Each hinge of the cart's arm is a barrel between two lugs, turning on tapered roller bearings. We need the ring that sits between lug and bearing at each end of a barrel: 100 a year, four per cart.

Measure from the lug's inner face or, at one end, from the shim that lies on it. The barrel's end is 3 mm away, and the bearing's inner ring begins at 6 mm; its face is 42 mm across. The pin is 30 mm in diameter. The pin's nut clamps lug, ring and bearing together with about 25 kN, and the ring must not shift the bearing's setting.

A rubber dust seal for a 40 mm shaft is pressed into the barrel's mouth from the lug's side, after the ring is in place. Its lip rubs on the ring. Expect water and dust.

The ring does two jobs: it passes the clamp load to the inner ring, and it is the seal's running surface. That fixes 40 mm outside and 6 mm thick. The outside also stays inside the bearing's 42 mm face, so it cannot touch cage or rollers.

The bore is 30.2 mm, free on the pin, since the ring needs no centring closer than the lip can follow. Both bore edges have 0.8 mm chamfers to slide over the pin. The outer edge is chamfered only at the lug's end, where the seal's lip is pushed over it; the bearing's end keeps its full face. The smaller end face has 364 mm², so 25 kN gives 69 MPa.

I turn it from C45 bar, harder under the lip than mild steel, and face it to length, because the two faces must be parallel. Blackening leaves the sizes as turned.

CAD program (build123d, mm):

```python
"""Hinge spacer."""

from build123d import *

X = Vector(1, 0, 0)
Y = Vector(0, 1, 0)
LEAD_IN = 0.8  # chamfer on both bore edges and on the outer edge at the lug's end
HINGE_PIN_D = 30
LUG_GAP = 3


def outline(points, plane=Plane.XY):
    with BuildSketch(plane) as sketch:
        Polygon(*points, align=None)
    return sketch.sketch


def turned(profile, axis=Axis.Z, mode=Mode.ADD):
    """Revolves (radius, length) points about an axis."""
    revolve(outline(profile, Plane(origin=axis.position, x_dir=Y if abs(axis.direction.X) > 0.5 else X,
                                   z_dir=(Y if abs(axis.direction.X) > 0.5 else X).cross(axis.direction))), axis, mode=mode)


bore, r, h = HINGE_PIN_D / 2 + 0.1, 20, 2 * LUG_GAP
with BuildPart() as spacer:
    turned([(bore + LEAD_IN, 0), (r - LEAD_IN, 0), (r, LEAD_IN), (r, h), (bore + LEAD_IN, h), (bore, h - LEAD_IN), (bore, LEAD_IN)])

result = spacer.part
```
